A track is tensioned by pumping grease behind a 45 mm ram, and this part holds the grease. Measure forward from the front face of the frame's 20 mm bulkhead, which takes the thrust. The bulkhead has a hole of 30.5 mm with two flats 24.5 mm apart. A screwed gland, M64 × 2 and 18 mm long, seats at 145 mm and seals with a 3 mm O-ring on a 61 mm neck just behind its flange. The ram carries a 50 mm stop washer and a bolt, which reach back to 26.5 mm at full retraction. A grease valve, M14 × 1.5 with a 12 mm thread, must face a window in the frame's side that spans 92 to 218 mm. Pressure reaches 305 bar. The frame's roof is 63 mm above the axis. Annual need: 400.

At 305 bar I want no weld and no seal at the closed end, so the cylinder is turned from solid C45 with a blind bore.

The bore is 52 mm, which lets the 50 mm washer pass, and 120 mm deep, which leaves 1.5 mm behind the bolt at full retraction. The outside is 82 mm, a wall of 15 mm. The thinnest full ring is the mouth, where the O-ring's 65.6 mm seat leaves 8.2 mm; the hoop stress there is about 140 MPa. A relief groove behind the M64 thread gives the threading tool its run-out. The edge of the valve's spot face overlaps this groove by 1 mm and leaves only 6 mm of wall there. Even all round, such a wall would carry about 180 MPa, and C45 yields at about 300 MPa.

A 45 mm shoulder passes the thrust to the bulkhead. Behind it a 30 mm boss with flats 24 mm apart enters the hole, so the cylinder cannot turn and the valve keeps facing the window. An M12 thread in the boss takes a bolt that holds it there.

The valve's hole is 110 mm from the bulkhead, inside the window's span, with a flat spot face for a copper washer.

The part in build123d (millimetres):

```python
"""Grease cylinder. z = 0 is its mouth, where the gland seats, 145 mm forward of the bulkhead; z runs back to the bulkhead, and +x faces the window."""

import math
from build123d import *

IDLER_X = -690
LEFT, RIGHT = -1, 1
SIDES = (LEFT, RIGHT)
LEAD = 1  # lead-in chamfer
BULKHEAD_X = 90
BULKHEAD_T = 20
BLOCK_TAIL = 232
YOKE_T = 25
SPRING_SET = 305
FRONT_SEAT_T = 8
REAR_SEAT_T = 15
CYLINDER_D, CYLINDER_BORE, CYLINDER_BORE_L, CYLINDER_BASE, CYLINDER_STEM_D, CYLINDER_BOSS_D, CYLINDER_BOSS_L = 82, 52, 120, 20, 45, 30, BULKHEAD_T
CYLINDER_FLATS, CYLINDER_BOLT_DEPTH = 24, 26
GLAND_T = 10
GLAND_L = 18
GLAND_THREAD = 64
GLAND_RELIEF = 4
GLAND_NECK_L = 3.7
GLAND_SEAT_D = 65.6
VALVE_Z = 35
VALVE_THREAD = 14
VALVE_SPOT_D = 26
VALVE_SPOT_DEPTH = 2.5
SLACKEN = 40
YOKE_X = IDLER_X + BLOCK_TAIL
SPRING_X = YOKE_X + YOKE_T + FRONT_SEAT_T
RAM_X = SPRING_X + SPRING_SET + REAR_SEAT_T
CYLINDER_X = RAM_X + SLACKEN + GLAND_T
CYLINDER_L = BULKHEAD_X - CYLINDER_X
COARSE = {4: 0.7, 5: 0.8, 6: 1, 8: 1.25, 10: 1.5, 12: 1.75, 16: 2, 20: 2.5, 24: 3}
UP = (Align.CENTER, Align.CENTER, Align.MIN)


def chamfered(points):
    """The corners of an outline; a third number is that corner's chamfer."""
    out = []
    for k, p in enumerate(points):
        if len(p) == 2:
            out.append(p)
            continue
        for q in (points[k - 1], points[(k + 1) % len(points)]):
            step = p[2] / math.dist(p[:2], q[:2])
            out.append((p[0] + (q[0] - p[0]) * step, p[1] + (q[1] - p[1]) * step))
    return out


def outline(points, plane=Plane.XY):
    """A closed sketch; a third number is that corner's radius."""
    turn = sum(a[0] * b[1] - a[1] * b[0] for a, b in zip(points, [*points[1:], points[0]]))
    with BuildSketch() as sketch:
        Polygon(*[p[:2] for p in points[::1 if turn > 0 else -1]], align=None)
        for p in points:
            if len(p) == 3:
                fillet(sketch.vertices().sort_by_distance((p[0], p[1], 0))[0], p[2])
    return plane * sketch.sketch


def half_section(points):
    """Radius and height of a turned piece, to be revolved about z."""
    return outline(chamfered(points), Plane.XZ)


def drilled(d, depth, tap=None, tap_depth=0, point=140):
    """A blind hole down from z = 0 with the drill's point; a thread stands at its major diameter."""
    mouth = [(tap / 2, 0), (tap / 2, -tap_depth), (d / 2, -tap_depth)] if tap else [(d / 2, 0)]
    with BuildPart(mode=Mode.PRIVATE) as hole:
        revolve(half_section([(0, 0), *mouth, (d / 2, -depth), (0, -depth - d / 2 / math.tan(math.radians(point / 2)))]), Axis.Z)
    return hole.part


def tapped(m, depth):
    return drilled(m - COARSE[m], depth + 3 * COARSE[m], m, depth)


def facing(origin, way):
    return Plane(origin, z_dir=way).location


GLAND_RELIEF_Z = (GLAND_L + 1, GLAND_L + 1 + GLAND_RELIEF)


def grease_cylinder_section():
    base, end, r, thread = CYLINDER_BORE_L + CYLINDER_BASE, CYLINDER_L + CYLINDER_BOSS_L, CYLINDER_BORE / 2, GLAND_THREAD / 2
    return [(GLAND_SEAT_D / 2, 0, LEAD * 0.8), (CYLINDER_D / 2, 0, LEAD / 2), (CYLINDER_D / 2, base, 3), (CYLINDER_STEM_D / 2, base), (CYLINDER_STEM_D / 2, CYLINDER_L, LEAD), (CYLINDER_BOSS_D / 2, CYLINDER_L),
            (CYLINDER_BOSS_D / 2, end, LEAD), (0, end), (0, CYLINDER_BORE_L), (r, CYLINDER_BORE_L), (r, GLAND_RELIEF_Z[1], LEAD), (thread + 0.5, GLAND_RELIEF_Z[1]),
            (thread + 0.5, GLAND_RELIEF_Z[0]), (thread, GLAND_RELIEF_Z[0]), (thread, GLAND_NECK_L), (GLAND_SEAT_D / 2, GLAND_NECK_L)]


with BuildPart() as cylinder:
    revolve(half_section(grease_cylinder_section()), Axis.Z)
    with Locations(*[(way * (CYLINDER_FLATS + CYLINDER_BOSS_D) / 2, 0, CYLINDER_L) for way in SIDES]):
        Box(CYLINDER_BOSS_D, CYLINDER_BOSS_D, CYLINDER_BOSS_L, align=UP, mode=Mode.SUBTRACT)
    with Locations((0, 0, CYLINDER_L + CYLINDER_BOSS_L)):
        add(tapped(12, CYLINDER_BOLT_DEPTH), mode=Mode.SUBTRACT)
    with Locations(facing((CYLINDER_D / 2, 0, VALVE_Z), (1, 0, 0))):
        CounterBoreHole(VALVE_THREAD / 2, VALVE_SPOT_D / 2, VALVE_SPOT_DEPTH, CYLINDER_D / 2)

result = cylinder.part
```
